This barrel belongs to the hydraulic cylinder that swings an ironworker's shearing slide. Heights run from its gland end.
- Piston: 170 mm bore, 60 mm high, stroke 135 mm, running between 65 and 260 mm.
- Gland: spigot from 0 to 45 mm, its O-ring at 30 mm; twelve M12 screws on a 195 mm circle, reaching 18 mm in.
- Cap: a 169.8 mm spigot from 280 to 295 mm; its flange meets the barrel's end at 295 mm and is joined to it permanently.
- Oil: G1/2 banjo fittings, 36 mm across, on the rear. Oil can enter only at 55 and 270 mm, between the piston's stops and the bore.
- Pressure: 240 bar. If a limit switch fails, the piston pushes on the gland with 545 kN.
- Room: within 120 mm of the axis, beside the frame's edge.
- Quantity: 300 a year.

I start from thick tube in S355, which welds well, and turn it to 220 mm outside and 295 mm long. Welding the cap would distort a finished bore. Ports, threads and honing therefore follow welding and stress relief.

The 25 mm wall is there for the gland's threads as much as for the oil. An M12 hole on the 195 mm circle leaves 6.5 mm to the bore and to the outside. The holes are 27 mm deep and end before the O-ring, so they don't weaken the part under pressure. With the piston on the gland, each screw takes 545 / 12 = 45 kN.

Each port has a flat milled 2 mm deep, 42 mm across, which seats the 36 mm banjo. The wall is 23 mm there, and the stress at the bore is 24 x (108² + 85²) / (108² - 85²) = 102 N/mm², higher locally at the 11 mm oil hole.

A 6 mm long taper at the mouth leads the gland's O-ring in. The piston goes in the same way, and its seal crosses the oil hole at 55 mm. A sharp edge there could cut the seal, so that hole's edge in the bore is rounded to 1 mm and polished.

The model, in FreeCAD:

```python
"""Shear barrel, gland end down. z = 0 is the axis of the cylinder's top pin, 410 above the gland end."""

import math
import FreeCAD as App
import Part
from FreeCAD import Vector

REAR = Vector(0, 1, 0)
UP = Vector(0, 0, 1)
G12 = 20.96
PORT_DEEP = 18
WAY_R = 1  # round on the lower oil hole's edge in the bore, polished
STOP_H, CAP_FLANGE, GLAND_SCREWS, PORT_FLAT, PORT_WAY = 20, 25, 12, 92, 11  # the stops leave a ring of room at each port
SHEAR_BORE = 170
SHEAR_OD = 220
SHEAR_STROKE = 135
SHEAR_GLAND_L = 45
SHEAR_PISTON_H = 60
SHEAR_BOLT_CIRCLE = 195
SHEAR_CAP_Z, SHEAR_PISTON_Z = -90, -210
SHEAR_BARREL_Z = (SHEAR_PISTON_Z - SHEAR_STROKE - STOP_H - SHEAR_GLAND_L, SHEAR_CAP_Z - CAP_FLANGE)
SHEAR_PORT_Z = (SHEAR_PISTON_Z - SHEAR_STROKE - STOP_H / 2, SHEAR_PISTON_Z + SHEAR_PISTON_H + STOP_H / 2)


def polar(radius, angle):
    return radius * math.cos(math.radians(angle)), radius * math.sin(math.radians(angle))


def at_z(points, z):
    return [Vector(x, y, z) for x, y in points]


def bolt_circle(diameter, angles):
    return [polar(diameter / 2, a) for a in angles]


GLAND_ANGLES = [360 / GLAND_SCREWS * (k + 0.5) for k in range(GLAND_SCREWS)]
SHEAR_PORTS = [Vector(0, SHEAR_OD / 2 - 2, z) for z in SHEAR_PORT_Z]


def drill(shape, points, along, diameter, depth):
    for p in points:
        shape = shape.cut(Part.makeCylinder(diameter / 2, depth, p, along))
    return shape


def turned(profile):
    """Revolves a profile of (diameter, z) about z."""
    points = [Vector(d / 2, 0, z) for d, z in profile]
    face = Part.Face(Part.makePolygon(points + points[:1]))
    return face.revolve(Vector(0, 0, 0), UP, 360)


def port(shape, place, depth):
    """A G1/2 port on a flat that is milled across the barrel, drilled through to the bore."""
    shape = shape.cut(Part.makeBox(120, 10, PORT_FLAT, place - Vector(60, 0, PORT_FLAT / 2)))
    shape = drill(shape, [place], -REAR, G12, PORT_DEEP)
    return drill(shape, [place], -REAR, PORT_WAY, depth)


bore = SHEAR_BORE
outside = SHEAR_OD
ends = SHEAR_BARREL_Z
circle = SHEAR_BOLT_CIRCLE
thread = 12
ports = SHEAR_PORTS

low, high = ends
barrel = turned([(bore + 4, low), (outside - 3, low), (outside, low + 1.5), (outside, high), (bore, high), (bore, low + 6)])
barrel = drill(barrel, at_z(bolt_circle(circle, GLAND_ANGLES), low), UP, thread, 2.25 * thread)
for place in ports:
    barrel = port(barrel, place, (outside - bore) / 2 + 2)

# The piston's seal crosses the lower oil hole as it goes in
crossed = [e for e in barrel.Edges
           if all(abs(math.hypot(v.X, v.Y) - bore / 2) < 0.1 and abs(v.Z - ports[0].z) < PORT_WAY for v in e.Vertexes)]
barrel = barrel.makeFillet(WAY_R, crossed)

result = barrel
Part.show(result)
```
